A cold cathode vacuum gauge has trouble starting at very low pressure, because few free electrons are about. We need a small part on the anode that makes the electric field strong enough in places to release some.

The anode is a round pin, 1.5 mm in diameter, at up to 3.3 kV. It stands on the axis of an earthed steel bore 9 mm across. Take as datum the plane where this bore opens downwards into the 22 mm cell. The part sits at that plane, just inside the bore. The pin's free end lies 24 mm below, with a 0.3 mm chamfer, and the part goes on from there.

Keep 0.5 to 2.5 mm between part and bore. The part must touch the pin electrically and stay put in any mounting position; it carries only its own weight. It sees high vacuum, the discharge and a 150 °C bake-out. The user replaces it on a bench with hand tools. We need 3,000 a year.

The field is strongest at a sharp edge close to earth, so I make a flat star from 0.1 mm foil. Its six points lie on a 7 mm circle, which leaves (9 − 7) / 2 = 1 mm to the bore. At 3.3 kV the mean field there is 3.3 kV/mm, and more at the points. If one point wears, five remain.

The star has to hold itself on a plain pin. Its eye is 1.2 mm, 0.3 mm smaller than the pin, and three slits 0.4 mm wide divide the metal round it into tongues. The pin's chamfered end, 0.9 mm across, enters the eye freely. As the star is pushed on, the tongues bend back towards the free end and bite, which also makes the electrical contact. No glue or solder goes into the vacuum.

Stainless spring steel 301 keeps the tongues pressing after the bake-out. Laser cutting gives the points and narrow slits in one flat operation, without a press tool for 3,000 a year.

The part in CadQuery (millimetres):

```python
"""Ignition aid."""

from math import cos, radians, sin
import cadquery as cq

AID_D = 7
AID_ROOT = 4
AID_POINTS = 6
AID_T = 0.1
AID_EYE, AID_TONGUES, SLIT = 1.2, 3, 0.4  # the tongues bend and bite as it is pushed on


def on_circle(d, count, start):
    return [(d / 2 * cos(a), d / 2 * sin(a)) for a in (radians(start + 360 * k / count) for k in range(count))]


tips, roots = on_circle(AID_D, AID_POINTS, 0), on_circle(AID_ROOT, AID_POINTS, 180 / AID_POINTS)
corners = [corner for pair in zip(tips, roots) for corner in pair]
outline = (
    cq.Sketch()
    .polygon(corners + corners[:1])
    .circle(AID_EYE / 2, mode="s")
    .parray(AID_ROOT / 4, 0, 360, AID_TONGUES)
    .slot(AID_ROOT / 2 - SLIT, SLIT, mode="s")
    .reset()
)
aid = cq.Workplane("XY").placeSketch(outline).extrude(AID_T)

result = aid
```
